- Joins a coolant hose to a flat-faced spigot. Datum: this part's rim at the hose end, positive towards the spigot.
- Hose end: a flat steel lap, 21.7 mm across and 0.8 mm thick, reaches 0.8 mm inside the rim. It must squeeze a 22 x 17 x 2 mm gasket by a fifth.
- A 23.8 mm retainer stops on the rim under 6 kN.
- An M25 x 1 nut pulls it there, its mouth reaching 9.8 mm.
- Spigot end: a flat face with a 15 mm bore, at 29 mm, sealed by a 19 x 2 O-ring held in this part.
- An M28 x 1 union nut pulls the faces together with 5.5 kN. It slips on from the hose end; its back lip is 5 mm long with a 25.1 mm bore, eased to 25.5 mm, and its core is 27 mm.
- Both nuts take 20 Nm, so a second spanner must hold this part.
- The return fitting has a round neck; this one must look different.
- Water or 25% glycol, 5 to 70 °C. 2,000 a year.

It is wet and nearly all round, so it is turned from 316 bar, face groove included, and only the flats are milled.

At the hose end the recess is 2.4 mm deep. The lap takes 0.8 mm, leaving 1.6 mm for the 2 mm gasket: 20%. The mouth is 22 mm for the lap and narrows to 21.6 mm, which grips the gasket's edge. Outside is the M25 x 1 thread to 8.5 mm, then a 2.5 mm relief.

The union nut must pass over everything, so the neck stays at 25 mm. Only the end bead, 26.8 mm across and 3.5 mm thick, is larger. The nut bears on it over 53 mm², about 105 MPa.

A hexagon 22 mm across flats runs from 11 to 19.5 mm, between the two tightened nuts. It takes the second spanner and marks this as the supply.

The end groove is 22.6 mm outside, 2.7 mm wide and 1.55 mm deep, so the O-ring sits tight in its outer wall and is squeezed 22.5%.

CAD program (CadQuery, mm):

```python
"""Supply adapter."""

import math

import cadquery as cq

HOSE_WALL = 0.4
LAP_T = 2 * HOSE_WALL  # the hose's flat lap: its last corrugation, folded to two walls
BORE, EDGE, SMALL_EDGE = 15, 0.3, 0.2
THREAD_CHAMFER = 0.7
RELIEF_W = 2.5
RELIEF_DEPTH = 0.8
HOSE_THREAD, HOSE_THREAD_L, RIM_L = 25, 8.5, 1
RIM_BORE, SEAT_D, SEAT_DEPTH = 22, 21.6, 2.4  # the recess for lap and gasket, which grips the gasket's edge
FACE_GROOVE_D = 22.6
FACE_GROOVE_W = 2.7
FACE_GROOVE_DEPTH = 1.55
NECK_START, NECK_END, LAND_D = HOSE_THREAD_L + RELIEF_W, 19.5, 25
SUPPLY_FLATS = (22, 6)  # across and count, for the second spanner
NECK_D = HOSE_THREAD - 2 * RELIEF_DEPTH
BEAD_START, BEAD_D, ADAPTER_L = 25.5, 26.8, 29

# Diameters and heights
SEAT = [(RIM_BORE, 0), (RIM_BORE, LAP_T), (SEAT_D, LAP_T + EDGE), (SEAT_D, SEAT_DEPTH), (BORE, SEAT_DEPTH)]
SEAT_THREAD = [
    (HOSE_THREAD - 2 * THREAD_CHAMFER, 0),
    (HOSE_THREAD - 2 * THREAD_CHAMFER, RIM_L),
    (HOSE_THREAD, RIM_L + THREAD_CHAMFER),
    (HOSE_THREAD, HOSE_THREAD_L),
]
NECK = [(NECK_D, HOSE_THREAD_L), (NECK_D, NECK_START)]
LAND = [(LAND_D, NECK_START), (LAND_D, BEAD_START)]
BEAD = [(BEAD_D, BEAD_START), (BEAD_D, ADAPTER_L - EDGE), (BEAD_D - 2 * EDGE, ADAPTER_L)]

outside = SEAT_THREAD + NECK + LAND + BEAD
inside = [*SEAT, (BORE, ADAPTER_L)]
body = (
    cq.Workplane("XZ")
    .polyline([(d / 2, z) for d, z in outside + inside[::-1]])
    .close()
    .revolve(360, (0, 0, 0), (0, 1, 0))
)

# The groove of a face seal in the far end, with both its rims chamfered
groove = (
    cq.Workplane("XY", origin=(0, 0, ADAPTER_L))
    .circle(FACE_GROOVE_D / 2)
    .circle(FACE_GROOVE_D / 2 - FACE_GROOVE_W)
    .extrude(-FACE_GROOVE_DEPTH)
)
body = body.cut(groove)
body = body.edges(">Z").sort(lambda e: e.radius())[1:3].chamfer(SMALL_EDGE)

# Spanner flats
af, flats = SUPPLY_FLATS
around_flats = (
    cq.Workplane("XY", origin=(0, 0, NECK_START))
    .circle(LAND_D)
    .polygon(flats, af / math.cos(math.pi / flats))
    .extrude(NECK_END - NECK_START)
)

result = body.cut(around_flats)
```
